This part of a robot's vacuum gripper seals on sheet metal or glass and on the gripper. It also encloses a steel plate. Depths run from its mounting face.

- Plate: 66 mm across, from 2.5 to 6.5 mm deep. It has a 12 mm bore, four 8.5 mm holes on a 40 mm circle and, midway between them, four 6 mm holes on a 46 mm circle.
- Gripper: flat, 80 mm across, with blind threads and a central spigot of 21 × 2 mm that carries the air.
- Four M8 screws enter from the work side. Their heads, 13 × 5 mm, seat under the plate and must clear the work.
- At -0.6 bar, hold 6 kg on upright dry work (friction 0.5, factor 4).
- Seat on work 4° askew, and support thin sheet.
- Height up to 26 mm; clear patch on the work 120 mm.
- Press oil; no silicone.
- 10,000 a year, with no hand finishing on sealing faces.

Upright work sets the lip: 6 × 9.81 × 4 / 0.5 = 471 N, which at 0.06 N/mm² needs 100 mm. I make it 100.3 mm.

The material is NBR, for the oil, compression moulded round the plate. The mould parts at the lip's outer edge, so no flash reaches a sealing face.

The skirt tapers to about half a millimetre at the lip, so that it follows the surface. It has 8.9 mm of stroke, and a 4° tilt uses 7.0 mm. Eight cleats, 2 mm high, then carry the sheet and leave air channels to the 12 mm port. Their tips lie 13.6 mm deep, which keeps the screw heads 2.1 mm off the work.

The counterbores are 15 mm wide and reach the plate, so the heads bear on steel. A 0.75 mm bead at a radius of 26.8 mm runs outside all the screw holes, because these open into the vacuum. A recess of 21.4 × 2.5 mm clears the spigot.

The part in CadQuery (millimetres):

```python
"""Cup. The rubber moulding. The mounting face is z = 0, and the lip points to -z."""

import math

import cadquery as cq

LIP_D = 100.3
LIP_DEPTH = 22.5
LIP_LAND = 0.75
BODY_R = 39.5
WALL_DEPTH = 8.93
SHOULDER_R = 2
NECK_R = 3
FLOOR_DEPTH = 11.6
FLOOR_R = 33.2
STEP_H = 1
STEP_LAND = 0.7
CLEAT_DEPTH = 13.6
CLEAT_W = 4
CLEAT_EDGE_R = 0.3
CLEAT_COUNT = 4
STRAIGHT_FROM_R = 8.7
STRAIGHT_TO_R = 22.4
ARC_OUTER_D = 60.8
ARC_ANGLE = 37
BEAD_R = 26.8
BEAD_H = 0.75
RECESS_R = 10.7
RECESS_DEPTH = 2.5
PORT_R = 6
SCREW_COUNT = 4
SCREW_CIRCLE_R = 20
SCREW_ANGLE = 45
SCREW_HOLE_D = 8.5
COUNTERBORE_D = 15
PLATE_D = 66  # reaches past the bead and the arc cleats
PLATE_T = 4
KEY_HOLE_D = 6  # rubber flows through and ties the two layers together
KEY_CIRCLE_R = 23  # midway between the screws
LIP_R = LIP_D / 2
STEP_DEPTH = FLOOR_DEPTH + STEP_H
SEAT_DEPTH = RECESS_DEPTH + PLATE_T


def make_plate():
    """Reinforcing plate, standing on z = 0."""
    return (
        cq.Workplane("XY")
        .circle(PLATE_D / 2)
        .circle(PORT_R)
        .polarArray(SCREW_CIRCLE_R, SCREW_ANGLE, 360, SCREW_COUNT)
        .circle(SCREW_HOLE_D / 2)
        .polarArray(KEY_CIRCLE_R, 0, 360, SCREW_COUNT)
        .circle(KEY_HOLE_D / 2)
        .extrude(PLATE_T)
    )


def polar(radius, degrees):
    angle = math.radians(degrees)
    return (radius * math.cos(angle), radius * math.sin(angle))


def cup_form():
    """The cup's outer form, without its holes: body, skirt, bead and cleats. The mounting face is z = 0."""
    shoulder, neck = (BODY_R, 0), (BODY_R, -WALL_DEPTH)
    body = (
        cq.Workplane("XZ")
        .polyline(
            [
                (0, -FLOOR_DEPTH),
                (FLOOR_R, -FLOOR_DEPTH),
                (FLOOR_R, -STEP_DEPTH),
                (FLOOR_R + STEP_LAND, -STEP_DEPTH),
                (LIP_R - LIP_LAND, -LIP_DEPTH),
                (LIP_R, -LIP_DEPTH),
                neck,
                shoulder,
                (0, 0),
            ]
        )
        .close()
        .revolve(360, (0, 0, 0), (0, 1, 0))
        .edges(cq.selectors.NearestToPointSelector((0, 0, -WALL_DEPTH)))
        .fillet(NECK_R)
        .edges(">Z")
        .fillet(SHOULDER_R)
    )
    bead = (
        cq.Workplane("XZ")
        .moveTo(BEAD_R, 0)
        .circle(BEAD_H)
        .revolve(360, (-BEAD_R, 0, 0), (-BEAD_R, 1, 0))
        if False
        else cq.Workplane(obj=cq.Solid.makeTorus(BEAD_R, BEAD_H))
    )

    # Straight cleats and arc cleats, on the same four lines
    cleats = (
        cq.Workplane("XY", origin=(0, 0, -FLOOR_DEPTH))
        .polarArray((STRAIGHT_FROM_R + STRAIGHT_TO_R) / 2, 0, 360, CLEAT_COUNT)
        .slot2D(STRAIGHT_TO_R - STRAIGHT_FROM_R, CLEAT_W)
        .extrude(FLOOR_DEPTH - CLEAT_DEPTH)
    )
    outer_r = ARC_OUTER_D / 2
    inner_r = outer_r - CLEAT_W
    half = ARC_ANGLE / 2
    arc_cleat = (
        cq.Workplane("XY", origin=(0, 0, -FLOOR_DEPTH))
        .moveTo(*polar(outer_r, -half))
        .threePointArc((outer_r, 0), polar(outer_r, half))
        .threePointArc(
            (
                polar(outer_r - CLEAT_W / 2, half)[0] - CLEAT_W / 2 * math.sin(math.radians(half)),
                polar(outer_r - CLEAT_W / 2, half)[1] + CLEAT_W / 2 * math.cos(math.radians(half)),
            ),
            polar(inner_r, half),
        )
        .threePointArc((inner_r, 0), polar(inner_r, -half))
        .threePointArc(
            (
                polar(outer_r - CLEAT_W / 2, -half)[0] - CLEAT_W / 2 * math.sin(math.radians(half)),
                polar(outer_r - CLEAT_W / 2, -half)[1] - CLEAT_W / 2 * math.cos(math.radians(half)),
            ),
            polar(outer_r, -half),
        )
        .close()
        .extrude(FLOOR_DEPTH - CLEAT_DEPTH)
    )
    for i in range(CLEAT_COUNT):
        cleats = cleats.union(
            arc_cleat.rotate((0, 0, 0), (0, 0, 1), i * 360 / CLEAT_COUNT)
        )
    cleats = cleats.faces("<Z").edges().fillet(CLEAT_EDGE_R)

    return body.union(bead).union(cleats)


form, plate = cup_form(), make_plate()
floor = cq.Plane(origin=(0, 0, -FLOOR_DEPTH), xDir=(1, 0, 0), normal=(0, 0, -1))

# Port and its recess
cup = (
    form.copyWorkplane(cq.Workplane("XY"))
    .pushPoints([(0, 0)])
    .cboreHole(2 * PORT_R, 2 * RECESS_R, RECESS_DEPTH)
)

# Screw holes, counterbored from the suction side down to the plate
cup = (
    cup.copyWorkplane(cq.Workplane(floor))
    .polarArray(SCREW_CIRCLE_R, SCREW_ANGLE, 360, SCREW_COUNT)
    .cboreHole(SCREW_HOLE_D, COUNTERBORE_D, FLOOR_DEPTH - SEAT_DEPTH)
)

# The plate's room
result = cup.cut(plate.translate((0, 0, -SEAT_DEPTH)))
```
